On the inner wing panel the thin upper and lower skins meet edge to edge along the leading edge, with only a glue line between them. That seam meets rain, grass and handling, and needs a backing behind it.

From the first rib's inboard face, ribs 3 mm thick start at 0, 180 and 360 mm; the backing should run from the first to the outside of the third. Each rib can be notched up to 15 mm deep from its nose. The skins are 0.8 mm thick, and inside them the nose has a radius of about 11 mm. The leading edge is straight.

It carries no flight load of its own, only knocks and the pull of the bent skins. We use 80 a year.

A straight seam inside a round nose asks for nothing more than a round stick. I take 8 mm spruce dowel and saw it to 363 mm, which ends flush with the outer faces of the first and third ribs.

Its radius of 4 mm is smaller than the 11 mm inside the nose, so it touches along the seam, and glue fills the wedge above and below. Both skins are then bonded to the same piece, and a knock on the edge no longer opens the joint.

At 8 mm it needs a rib notch only about 8 mm deep, well within the 15 mm allowed. Being round, it fits either way up and needs no shaping. Spruce is light and takes the same glue as the rest of the wing.

The part in build123d (millimetres):

```python
"""Inner nose rod. Spruce backing of the seam along the leading edge of the inner (0) or outer (1) wing"""

from build123d import *

PLY = 3
TIP_X = 1640
WINGLET_SPIGOT = 18
NOSE_ROD = 8
INNER_RIBS = (119, 299, 479, 554, 614)  # inboard faces
OUTER_RIBS = (623, 800, 940, 1080, 1260, 1440)
ON_FLOOR = (Align.CENTER, Align.CENTER, Align.MIN)
NOSE_ROD_XS = ((INNER_RIBS[0], INNER_RIBS[2] + PLY), (OUTER_RIBS[0], TIP_X - WINGLET_SPIGOT - 2))
panel = 0

with BuildPart() as part:
    Cylinder(NOSE_ROD / 2, NOSE_ROD_XS[panel][1] - NOSE_ROD_XS[panel][0], align=ON_FLOOR)

result = part.part
```
